Folding arm with landing leg for a 249 g quadcopter. Datum: hinge axis at the arm's underside; X toward the motor, Y rearward when open, mm.

- It turns on a 5.8 post that tapers 0.5° a side. Within 9 of the axis, height is limited to 12.7.
- A sprung ring, 8.2 across with two 40° teeth 0.9 high, presses from above at height 8. It must hold the arm against stops 113.5° apart.
- Motor: axis at (77, −2.7), leaning 3° outboard, seat 4.4 up, two M1.6 screws 10 apart, bell 18.6 across, its rim 4.3 above the seat. Thrust 1.4 N.
- Ground lies 36.2 below. Landing: 7.5 N up and 5.7 N sideways, any direction.
- Five 0.8 wires run from motor and light to the hinge. The light shines through a 12.6 × 3.2 window in the front face at X 40.7.
- A separate plate closes the underside.

60,000 a year.

The leg takes the hardest knock. Moulded in one with the arm, it tapers from 10.4 × 4.8 mm to about 7.3 × 3.7 mm above a narrower tip, and is hollow for its upper 21 mm. At the root 5.7 N × 36 mm gives about 7 MPa, little for PC-ABS. A bulkhead and two webs tie it to the motor pod.

The beam is a channel 9.8 mm wide and 13.4 mm high, with 1.1 mm walls and a 1.4 mm roof. It opens downward, so the wires can be laid in and the injection mould's core drawn out. An open channel twists easily, so seven diagonal ribs cross it under the roof.

Toward the hinge the arm steps down to 11.4 mm, inside the 12.7 mm limit. A sleeve round the post carries the bending moment. The notches for the ring's teeth lie 7° beyond each stop, so the spring keeps pressing the arm home.

CAD program (CadQuery, mm):

```python
"""Front left arm."""

import math
import cadquery as cq

WALL = 1.2  # shells
THIN = 1.1  # arms, ribs and small mouldings
DRAFT = 0.7  # ribs, bosses and hidden walls
SMALL_PILOT = 1.1
SMALL_BOSS = 3.2

UNDERSIDE = 36.2  # height of the arm's underside
FOLD = 113.5
REACH = 77
HIGH = 13.4
KNUCKLE = 11.4  # height of the root
RAMP = 2.4  # run of the step down to the root
CANT = 3  # the motor leans outboard by this angle, which lifts the front blades over the quadcopter's body
ARM_W, ARM_DRAFT, ARM_EDGE, ARM_ROOF = 9.8, 1.2, 1.1, 1.4
ARM_NECK = (3.7, 17, 29)  # the front beam narrows to this half width between two X
STEP_X, STEP_SKEW = 14.6, 47
GROOVE_X, GROOVE_L, GROOVE_W, GROOVE_DEEP = 37.5, 29, 1.9, 0.4
POD_R, POD_H, POD_OFFSET, POD_FLOOR, SCOOP_R = 10.15, 8, -2.7, 4.4, 14
POD_AT = (REACH, POD_OFFSET, 0)
KNUCKLE_R = 5.5
WINDOW_X, WINDOW_L, WINDOW_H = 40.7, 12.6, 3.2
COVER_SCREWS, COVER_WELL = (12.5, 60), 2.5
BRACES, BRACE_PITCH, BRACE_Z = 7, 7.9, 6.8  # diagonal ribs against twist
LEG_AT, LEG_TOP, LEG_TIP = (4.6, -0.6), (4.8, 10.4), (3.6, 7.2)
LEG_ROUND = 1.5
SOLE_H, SOLE_IN = 1.6, 0.35  # the narrower step at a leg's tip
LEG_BACK, LEG_WEBS, LEG_HOLLOW = LEG_AT[0] - LEG_TOP[0] / 2, (-3.4, 2.2), 21
POST_D = 5.8
POST_PLAY = 0.05
POST_DRAFT = 0.5
SLEEVE = [(-6, -0.3), (0, -0.3), (0.9, -1.8), (4.1, -1.8), (4.1, 6), (-6, 6)]  # round the post, but for the wires' side
DETENT_FACE = 8
CAM_D = 8.2
CAM_TOOTH = 0.9
TOOTH_TIP, TOOTH_RAMP = 5, 19.5  # half angle of the tip, and degrees for each mm of a 40 degree flank; the teeth are greased
OVER_CENTRE = 7  # each notch lies so far past its stop: the spring presses the arm against the stop
MOTOR_PCD = 10


def tan(degrees):
    return math.tan(math.radians(degrees))


def turned(body, degrees):
    return body.rotate((0, 0, 0), (0, 0, 1), degrees)


def post(d, z0, z1, draft=DRAFT):
    """A boss or a cored hole, d across at z1 and wider toward its root at z0."""
    height, foot, way = abs(z1 - z0), cq.Vector(0, 0, z0), cq.Vector(0, 0, z1 - z0)
    if draft:
        return cq.Workplane(obj=cq.Solid.makeCone(d / 2 + height * tan(draft), d / 2, height, foot, way))
    return cq.Workplane(obj=cq.Solid.makeCylinder(d / 2, height, foot, way))


def loop(points):
    """The straight edges of a closed polygon."""
    points = [cq.Vector(*p) for p in points]
    return [cq.Edge.makeLine(a, b) for a, b in zip(points, points[1:] + points[:1])]


def between(low, high):
    """A solid between two closed rings of lines and arcs, edge to edge."""
    faces = [cq.Face.makeFromWires(cq.Wire.assembleEdges(ring)) for ring in (low, high)]
    for a, b in zip(low, high):
        if a.geomType() == "LINE":
            side = [a.startPoint(), a.endPoint(), b.endPoint(), b.startPoint()]
            faces.append(cq.Face.makeFromWires(cq.Wire.makePolygon(side, close=True)))
        else:
            faces.append(cq.Face.makeRuledSurface(a, b))
    return cq.Workplane(obj=cq.Solid.makeSolid(cq.Shell.makeShell(faces)))


def drafted(corners, z0, z1, lean, at):
    """A prism on anticlockwise corners (x, y) that hold at height at. Its walls lean inward by lean degrees as they rise."""
    spots = [cq.Vector(x, y, 0) for x, y in corners]
    ways = [(b - a).normalized() for a, b in zip(spots, spots[1:] + spots[:1])]
    inward = [cq.Vector(-w.y, w.x, 0) for w in ways]
    rings = []
    for z in (z0, z1):
        inset = (z - at) * tan(lean)
        points = []
        for i, spot in enumerate(spots):
            a, b = inward[i - 1], inward[i]
            p = spot + (a + b) * (inset / (1 + a.dot(b)))
            points.append((p.x, p.y, z))
        rings.append(loop(points))
    return between(*rings)


def rib(x0, x1, y0, y1, z0, z1):
    """A drafted rib that has these sizes at its tip z1 and its root at z0."""
    corners = [(x0, y0), (x1, y0), (x1, y1), (x0, y1)]
    return drafted(corners, min(z0, z1), max(z0, z1), DRAFT if z1 > z0 else -DRAFT, at=z1)


def post_d(z):
    return POST_D - 2 * z * tan(POST_DRAFT)


def canted(body):
    """Leans a body on the pod's axis with the motor, about the middle of the pod's rim."""
    return body.rotate((0, 0, POD_H), (0, 1, POD_H), CANT)


def over_floor(depth=0):
    """All that lies over the pod's floor, or over its underside at this depth."""
    room = cq.Workplane().box(2 * SCOOP_R, 2 * SCOOP_R, HIGH + depth, centered=(True, True, False))
    return canted(room.translate((0, 0, POD_FLOOR - depth)))


def arm_plan(inset=0):
    half, (neck, x0, x1) = ARM_W / 2 - inset, ARM_NECK
    beam = [(0, -half), (REACH, -half), (REACH, half), (x1, half), (x0, neck - inset), (0, neck - inset), (0, -half)]

    def corners(lo, hi):
        return cq.selectors.BoxSelector((lo, -20, -1), (hi, 20, 1))

    return (
        cq.Sketch()
        .polygon(beam)
        .circle(KNUCKLE_R - inset)
        .push([POD_AT[:2]])
        .circle(POD_R - inset)
        .reset()
        .clean()
        .vertices(corners(60, REACH - 2))
        .fillet(6 + inset)
        .reset()
        .vertices(corners(10, 35))
        .fillet(12)
        .reset()
        .vertices(corners(-1, 5.6))
        .fillet(3 + inset)
        .reset()
    )


def step(wall=0):
    """What is missing above the root, where the arm passes under the quadcopter's top shell."""
    drop = HIGH - KNUCKLE
    profile = [(-40, KNUCKLE), (-RAMP, KNUCKLE), (RAMP, HIGH + drop), (-40, HIGH + drop)]
    cut = cq.Workplane("XZ").polyline([(x + wall * 0.6, z - wall) for x, z in profile]).close().extrude(40, both=True)
    return turned(cut, -STEP_SKEW).translate((STEP_X, 0, 0))


def scoop(wall=0):
    """The hollow sweep round the motor's bell."""
    rim, top = POD_R + 0.3 + wall * 0.6, SCOOP_R + wall + 0.2
    sweep = (
        cq.Workplane("XZ")
        .moveTo(rim, POD_H - wall)
        .sagittaArc((top, HIGH + 0.6), -0.7)
        .lineTo(0, HIGH + 0.6)
        .lineTo(0, POD_H - wall)
        .close()
        .revolve(360, (0, 0, 0), (0, 1, 0))
    )
    return canted(sweep).translate(POD_AT)


def detent_teeth(d, over=0):
    """Two teeth along X, d across, that point down from z = 0. Their flanks are helical, and run on by over at both ends."""
    sections = []
    for z in (-CAM_TOOTH - over, -CAM_TOOTH / 2, over):
        half = tan(TOOTH_TIP + (z + CAM_TOOTH) * TOOTH_RAMP)
        corners = [cq.Vector(x, y * x * half, z) for x, y in ((2, -1), (5, -1), (5, 1), (2, 1))]
        sections.append(cq.Wire.makePolygon(corners, close=True))
    tooth = cq.Workplane(obj=cq.Solid.makeLoft(sections)).intersect(post(d, -2, 2, 0))
    return [tooth, turned(tooth, 180)]


def motor_screws():
    return [(0, MOTOR_PCD / 2), (0, -MOTOR_PCD / 2)]


def arm_skin():
    skin = cq.Workplane().placeSketch(arm_plan()).extrude(HIGH, taper=ARM_DRAFT)
    skin = skin.faces(">Z").edges().fillet(ARM_EDGE)
    skin = skin.cut(step()).cut(scoop())
    skin = skin.cut(post(2 * (POD_R - 1.25), POD_H + 1, POD_FLOOR - 1).intersect(over_floor()).translate(POD_AT))
    groove = (
        cq.Workplane(cq.Plane((GROOVE_X, 0.3, HIGH), (1, 0, 0), (0, 0, -1)))
        .slot2D(GROOVE_L, GROOVE_W)
        .extrude(GROOVE_DEEP, taper=10)
    )
    skin = skin.cut(groove)
    # Seat of the detent cam, notched at the open and the folded place
    skin = skin.cut(post(CAM_D + 0.35, HIGH, DETENT_FACE))
    for angle in (OVER_CENTRE, -FOLD - OVER_CENTRE):
        for tooth in detent_teeth(CAM_D + 0.2, 0.04):
            skin = skin.cut(turned(tooth, angle).translate((0, 0, DETENT_FACE)))
    return skin


def arm_room():
    """The channel for the wires, less its bosses, with the notches in its walls."""
    room = cq.Workplane().placeSketch(arm_plan(THIN)).extrude(HIGH - ARM_ROOF, taper=ARM_DRAFT)
    room = room.cut(step(WALL)).cut(scoop(WALL)).cut(post(2 * KNUCKLE_R + 0.4, HIGH, DETENT_FACE - 1.8))
    room = room.cut(post(2 * POD_R - 0.3, HIGH, POD_FLOOR - WALL - 1).intersect(over_floor(WALL)).translate(POD_AT))
    # a bulkhead and two webs tie the leg to the pod
    ribs = [rib(LEG_BACK + 0.1, LEG_BACK + 0.1 + THIN, -POD_R, POD_R, POD_FLOOR, -1)]
    ribs += [rib(LEG_AT[0], POD_R, y - THIN / 2, y + THIN / 2, POD_FLOOR, -1) for y in LEG_WEBS]
    ribs += [rib(1, LEG_BACK + 0.5, y - 1.2, y + 1.2, POD_FLOOR, WALL) for y in (-8.4, 8.4)]  # the cover's end bears here
    for each in ribs:
        room = room.cut(each.translate(POD_AT))
    for k in range(BRACES):
        brace = turned(rib(-6.2, 6.2, -0.47, 0.47, HIGH, BRACE_Z), 45 * (-1) ** k)
        room = room.cut(brace.translate((COVER_SCREWS[1] - k * BRACE_PITCH, 0, 0)))
    for x in COVER_SCREWS:
        room = room.cut(post(SMALL_BOSS - 0.2, HIGH, COVER_WELL).translate((x, 0, 0)))
        room = room.union(post(SMALL_PILOT, COVER_WELL - 1, COVER_WELL + 4.6, 0).translate((x, 0, 0)))
    room = room.cut(drafted(SLEEVE, WALL, HIGH, -DRAFT, at=WALL))  # carries the arm's moment to the post, and backs the cover
    room = room.union(post(post_d(DETENT_FACE - 1.8) + 2 * POST_PLAY + 0.02, 0, DETENT_FACE - 1.8, 0.55))
    room = room.union(rib(-KNUCKLE_R - 1, -2.9, -2.9, -0.3, -1, DETENT_FACE - 2.2))  # the wires leave here
    window = rib(-WINDOW_L / 2, WINDOW_L / 2, -1, 2, -1, WINDOW_H)
    return room.union(window.translate((WINDOW_X, -ARM_W / 2, 0)))


def leg_ring(z, inset, r):
    """The leg's outline at height z; r is the corner radius that it has at z = 0."""
    (t0, w0), (t1, w1) = LEG_TOP, LEG_TIP
    x, y = POD_AT[0] + LEG_AT[0], POD_AT[1] + LEG_AT[1]
    grow_x, grow_y = (t0 - t1) / 2 * z / UNDERSIDE, (w0 - w1) / 2 * z / UNDERSIDE
    a, b = t0 / 2 + grow_x - inset, w0 / 2 + grow_y - inset
    if not r:
        return loop([(x - a, y - b, z), (x + a, y - b, z), (x + a, y + b, z), (x - a, y + b, z)])
    r += (grow_x + grow_y) / 2 - inset
    arcs = [
        cq.Edge.makeCircle(r, cq.Vector(x + i * (a - r), y + j * (b - r), z), cq.Vector(0, 0, 1), angle, angle + 90)
        for i, j, angle in ((1, 1, 0), (-1, 1, 90), (-1, -1, 180), (1, -1, 270))
    ]
    lines = [cq.Edge.makeLine(c.endPoint(), d.startPoint()) for c, d in zip(arcs, arcs[1:] + arcs[:1])]
    return [edge for pair in zip(arcs, lines) for edge in pair]


def leg(wall=0, ends=(-LEG_HOLLOW, POD_FLOOR + 1), r=0):
    """The tapered front leg between two heights; with a wall, the hollow in it, open under the motor."""
    return between(*[leg_ring(z, wall, r) for z in ends])


def fluted_leg():
    x, y = POD_AT[0] + LEG_BACK + LEG_TOP[0], POD_AT[1] + LEG_AT[1]
    corners = [cq.Vector(x - 0.2, y, 0), cq.Vector(x + 0.4, y - 1.5, 0), cq.Vector(x + 0.4, y + 1.5, 0)]
    flute = cq.Face.makeFromWires(cq.Wire.makePolygon(corners, close=True))
    shaft = leg(0, (SOLE_H - UNDERSIDE, POD_FLOOR - WALL + 0.2), LEG_ROUND)
    shaft = shaft.faces("<Z").edges().chamfer(0.2)
    shaft = shaft.union(leg(SOLE_IN, (-UNDERSIDE, SOLE_H - UNDERSIDE)))
    shaft = shaft.faces("<Z").edges().fillet(0.5)
    return shaft.cut(cq.Workplane(obj=cq.Solid.extrudeLinear(flute, cq.Vector(-tan(0.55), 0, -1) * UNDERSIDE)))


def arm_shell():
    shell = arm_skin().cut(arm_room())
    shell = shell.cut(post(post_d(DETENT_FACE - 1.8) + 2 * POST_PLAY, 5, HIGH, 0))  # runs on the post
    shell = shell.union(fluted_leg()).cut(leg(THIN))
    # motor screws, shaft end and leads
    x = POD_AT[0] - (POD_H - POD_FLOOR + WALL / 2) * math.sin(math.radians(CANT))
    y, deep = POD_AT[1], POD_FLOOR - 1
    shaft_end = cq.Workplane(origin=(x, y, 2)).circle(1.6).extrude(deep)
    screws = cq.Workplane(origin=(x, y, 2)).pushPoints(motor_screws()).circle(0.9).extrude(deep)
    leads = cq.Workplane(origin=(x - 6.1, y, 2)).rect(4, 4.2).extrude(deep).edges("|Z").fillet(1)
    return shell.cut(shaft_end).cut(screws).cut(leads)


result = arm_shell()
```
